Under the pump of a floating pool cleaner we need a closed chamber that turns 30 litres a minute from downward to sideways and pushes the hull forward. It is also the foot on which the product stands: 18 N when full.

Take the ground as zero height. The bowl's flat underside is at 12, with the pump's opening of radius 27.7 in it. The pump's duct stands in it with a bore of radius 25, and its grille hangs down to 8. At radius 37, at 45°, 135°, 225° and 315° from the bow, 6 mm spigots stand 1 mm out of the bowl, each bored for a 2.9 by 13 mm thread-forming screw.

A deflector ring turns on this part by hand in six steps of 60°. Its bore has a radius of 48.3, and it needs the heights from 2.1 to 11.8. Two opposite sprung nubs on it, right-angled wedges, point in to radius 47.2; they rest at 43° and every 60° from there.

No 12 mm finger may enter. Chlorinated water; 30,000 a year.

A shallow cup does all of this in one ASA moulding. Its floor is 2 mm thick, which leaves 6 mm under the grille. The way out there, 2π × 25 × 6 = 940 mm², is wider than the ports.

The wall has a radius of 48 and carries the deflector ring with 0.3 mm of play. The floor runs on to radius 50.5 as a flange, so the ring is captive once the cup is on the bowl.

Five ports, 18 mm wide and 7.5 mm high, sit 60° apart with none at the bow. Their jets add up to the push of one, forward: 0.1 kg/s × 0.74 m/s = 0.07 N. At 7.5 mm they also stop the finger. They are open at the top, so the core forms them without slides.

Six vees in the wall take the nubs. Four posts meet the spigots in shallow recesses; the screw heads sit 8 mm up in wells, clear of the ground.

CAD program (build123d, mm):

```python
"""Outlet cover. Pressure chamber under the duct, with five ports that no finger enters"""

import math
from build123d import *

DRAFT = 1
RIB_DRAFT = 0.6
CLEAR_D = 3.3
WELL_D = 6.4
NEST = 1
BOWL_Z = 12
QUARTERS = (45, 135, 225, 315)
POST_R = 37
SPIGOT_D = 6
COVER_R, COVER_WALL, COVER_POST_D, COVER_SEAT = 48, 2, 9.6, 8
PORT_W = 18
PORT_Z = 4.5
PORT_ANGLES = (60, 120, 180, 240, 300)
FIN_SLANTS = (6, -6, 6, -6, 6, -6)
OUTLET_CLICK = 0.8
OUTLET_NUB = 9
OUTLET_WINDOW = 26
OUTLET_TURN = PORT_ANGLES[0] - OUTLET_WINDOW


def polar(r, angle, z=0):
    return (r * math.cos(math.radians(angle)), r * math.sin(math.radians(angle)), z)


def around(r, angles, z=0):
    """Places on a circle, each with its x pointing outward."""
    return [Location(polar(r, angle, z), (0, 0, angle)) for angle in angles]


def spaced(count, start=0):
    return [start + 360 / count * k for k in range(count)]


def lean(height, angle=DRAFT):
    return abs(height) * math.tan(math.radians(angle))


def profile(*points):
    """A half section through (radius, height) points; a third number rounds that corner."""
    with BuildSketch(Plane.XZ) as sketch:
        Polygon(*[point[:2] for point in points], align=None)
        for r, z, *corner in points:
            if corner:
                fillet(sketch.vertices().sort_by_distance((r, z, 0))[0], corner[0])
    return sketch.sketch if sketch.sketch.faces()[0].normal_at().Y < 0 else Sketch([-sketch.sketch.faces()[0]])


def post(d, foot, tip, draft=DRAFT):
    """A round boss or core pin between two heights: d across at its tip, wider at its foot."""
    plane = Plane((0, 0, foot), z_dir=(0, 0, tip - foot))
    if not draft:
        return Solid.make_cylinder(d / 2, abs(tip - foot), plane)
    return Solid.make_cone(d / 2 + lean(tip - foot, draft), d / 2, abs(tip - foot), plane)


def rib(length, width, foot, tip, draft=RIB_DRAFT):
    """A rib along x between two heights, with these sizes at its tip."""
    grow = 2 * lean(tip - foot, draft)
    with BuildPart() as part:
        with BuildSketch(Plane.XY.offset(foot)):
            Rectangle(length + grow, width + grow)
        extrude(amount=tip - foot, taper=draft)
    return part.part


def vee(tip, depth, foot, top):
    """A detent's right-angled wedge that points at the axis from the radius tip."""
    with BuildPart() as part:
        with BuildSketch(Plane.XY.offset(foot)):
            Polygon((tip, 0), (tip + depth, -depth), (tip + depth, depth), align=None)
        extrude(amount=top - foot)
    return part.part


inner = COVER_R - COVER_WALL
with BuildPart() as part:
    revolve(profile((0, 0), (COVER_R + 2.5, 0, 0.8), (COVER_R + 2.5, COVER_WALL), (COVER_R, COVER_WALL), (COVER_R - 0.1, BOWL_Z, 0.5),
                    (inner + 0.1, BOWL_Z), (inner, COVER_WALL, 1), (0, COVER_WALL)), Axis.Z)
    with Locations(around(POST_R, QUARTERS)):
        add(post(COVER_POST_D, COVER_WALL, BOWL_Z))
        add(post(WELL_D, 0, COVER_SEAT), mode=Mode.SUBTRACT)
        add(post(CLEAR_D, COVER_SEAT, BOWL_Z, 0), mode=Mode.SUBTRACT)
        add(post(SPIGOT_D + 0.1, BOWL_Z, BOWL_Z - NEST - 0.3, 8), mode=Mode.SUBTRACT)
    # Ports, and the detents' notches
    with Locations(around(inner, PORT_ANGLES)):
        add(rib(8, PORT_W, BOWL_Z, PORT_Z), mode=Mode.SUBTRACT)
    with Locations(around(0, spaced(len(FIN_SLANTS), OUTLET_TURN + OUTLET_NUB))):
        add(vee(COVER_R - OUTLET_CLICK - 0.1, 1.5, COVER_WALL, BOWL_Z), mode=Mode.SUBTRACT)

result = part.part
```
